Background: the cranked arm of a camera gimbal is an open channel at the back, with a motor board and cables inside. This part closes it. Datum: the roll axis, on the arm's flat back face.

- Opening: 18.7 mm round on the axis, with a 12.7 mm wide limb that ends 29.75 mm away. The rebate is 0.9 mm deep.
- The back face is flat for 12.2 mm along the limb, then slopes forward at 27.6 degrees.
- Ledges to hold by: one 8.7 mm beyond the axis, 4.4 mm deep, in a 2.4 mm wide slot through the roll stator's seat, with the motor 1 mm past the ledge; one across a 10 mm wide window, 24.7 mm along the limb, 14 mm deep.
- Cables crossing the axis come within 0.65 mm of the back face.
- It may stand 1.5 mm proud.
- Damp and dry air, up to 40 °C.
- 20,000 a year.

The cover has to snap in, stay flush and put up with damp. It is moulded in unfilled PA6, 0.9 mm thick to fill the rebate, and bent to follow the arm.

At 0.9 mm thick, a flat cover would press on the cables, which come within 0.65 mm of the surface. So a round cap, 17 mm across, rises over the axis by 0.8 mm at its ridge. Its dished middle stands 0.35 mm proud, and the inside is hollowed to match, which leaves the cables 0.1 mm.

Nylon swells in damp air, mostly noticed along the length. The cover has 0.1 mm of play at the sides but 0.5 mm at the tail, where there is also room for the gate's stub.

Three hooks, 0.7 mm thick and 2 mm wide, hold it. The one at the round end has a 0.45 mm barb. The two long ones at the tail have 0.6 mm barbs, since swelling draws them back from their ledge. A slide in the mould frees the barbs.

The part in CadQuery (millimetres):

```python
"""Arm cover. The roll axis lies at x = 53.5, y = 0, and the arm's flat back face at z = -27.9; the limb runs toward -x, and +z points into the arm."""

import cadquery as cq

ROLL_X = 53.5
FIT = 0.05  # the hooks' tips are set back so far from their faces
COVER_PLAY = 0.1
ARM_TAIL_PLAY = 0.5
HOOK_T = 0.7
HOOK_W = 2
HOOK_BARB = 0.45
HOOK_NOSE = 0.9
HOOK_PLAY, HOOK_LAND = 0.2, 0.1  # room between a barb and its ledge with the cover seated, and the flat on the barb's crest
TAIL_BARB = 0.6
TAIL_NOSE = 1.2
FAR = 80
PORT_PLAY = 0.2
SEAT_FLOOR = 1
DRUM_HOOK_X = 8.7
HUB_FROM = 22.6
HUB_SEAM = -13.9
ARM_W, ARM_NECK_R, ROLL_DRUM_D = 15, 4, 21
ARM_BACK = -27.9
ROLL_SEAT = -22.5
ARM_BACK_LINE = [(HUB_FROM - 2, -17.1), (41.3, ARM_BACK), (FAR, ARM_BACK)]
ARM_RIM = 1.15
ARM_WINDOW_W = 10
ARM_HOOK_X = 28.8
COVER_T = 1
ARM_COVER_T = 0.9
KNEE_R = 3
CAP_R, CAP_RIDGE_R, CAP_DISH_R, CAP_H, CAP_STEP, CAP_DISH = 8.5, 7.1, 6.1, 0.8, 0.35, 0.45


def turned(profile):
    """A solid of revolution about the roll axis from (radius, z) points."""
    return cq.Workplane("XZ", origin=(ROLL_X, 0, 0)).polyline(profile).close().revolve(360, (0, 0, 0), (0, 1, 0))


def above(line, lift=0, radius=KNEE_R):
    """All that lies above a bent line in the x-z plane, once that is moved up by lift, square to itself."""
    first, knee, last = (cq.Vector(*p) for p in line)
    one, two = (knee - first).normalized(), (last - knee).normalized()
    normals = [cq.Vector(-way.y, way.x) for way in (one, two)]
    knee = knee + (normals[0] + normals[1]) * (lift / (1 + normals[0].dot(normals[1])))
    ends = [knee - one * FAR, knee, knee + two * FAR]
    points = [(p.x, p.y) for p in ends] + [(ends[2].x, 2 * FAR), (ends[0].x, 2 * FAR)]
    return (
        cq.Workplane("XZ")
        .polyline(points)
        .close()
        .extrude(FAR, both=True)
        .edges(cq.selectors.NearestToPointSelector((knee.x, 0, knee.y)))
        .fillet(radius - lift)
    )


def hook(x, y, root, catch, reach=HOOK_BARB, nose=HOOK_NOSE):
    """A cover's snap hook: its face lies at x and its barb points along +x; it stands on z = root and catches a ledge at z = catch."""
    barb, tip = catch + HOOK_PLAY, catch + nose
    section = [(-HOOK_T, root), (0, root), (0, barb), (reach, barb), (reach, barb + HOOK_LAND), (-FIT, tip), (-HOOK_T, tip)]
    return cq.Workplane("XZ", origin=(x, y, 0)).polyline(section).close().extrude(HOOK_W / 2, both=True)


def arm_outline(inset):
    """The drum's outline with its limb toward -x, cut back to leave more play at the tail than at the sides."""
    tail = HUB_FROM + inset + ARM_TAIL_PLAY - COVER_PLAY
    limb = (
        cq.Workplane("XY")
        .center((tail + ROLL_X) / 2, 0)
        .rect(ROLL_X - tail, ARM_W - 2 * inset)
        .extrude(-FAR / 2)
    )
    return (
        cq.Workplane("XY")
        .center(ROLL_X, 0)
        .circle(ROLL_DRUM_D / 2 - inset)
        .extrude(-FAR / 2)
        .union(limb)
        .edges("|Z")
        .filter(lambda e: ROLL_X - ROLL_DRUM_D / 2 < e.Center().x < ROLL_X - 1)
        .fillet(ARM_NECK_R + inset)
    )


def cap(face):
    """The raised round cap with its dished middle, on a cover whose outside is at z = face."""
    return turned([(0, face + COVER_T / 2), (CAP_R, face + COVER_T / 2), (CAP_R, face - CAP_STEP), (CAP_RIDGE_R + 0.15, face - CAP_H), (CAP_RIDGE_R - 0.15, face - CAP_H),
                   (CAP_DISH_R, face - CAP_H + CAP_DISH), (0, face - CAP_H + CAP_DISH)])


def cap_room(face, wall=COVER_T):
    return turned([(0, face + wall), (CAP_R - 0.6, face + wall), (CAP_R - 1, face - CAP_H + CAP_DISH + wall), (0, face - CAP_H + CAP_DISH + wall)])


def arm_hooks():
    """Two reach through the arm's window, and one through the roll stator's seat."""
    hooks = hook(ROLL_X + DRUM_HOOK_X, 0, ARM_BACK, ROLL_SEAT - SEAT_FLOOR)
    for side in (1, -1):
        hooks = hooks.union(hook(ARM_HOOK_X, side * ((ARM_WINDOW_W - HOOK_W) / 2 - PORT_PLAY), ARM_BACK, HUB_SEAM, TAIL_BARB, TAIL_NOSE))
    return hooks.intersect(above(ARM_BACK_LINE, ARM_COVER_T / 2))


result = (
    arm_outline(ARM_RIM + COVER_PLAY)
    .intersect(above(ARM_BACK_LINE))
    .cut(above(ARM_BACK_LINE, ARM_COVER_T))
    .union(cap(ARM_BACK))
    .cut(cap_room(ARM_BACK, ARM_COVER_T))
    .union(arm_hooks())
)
```
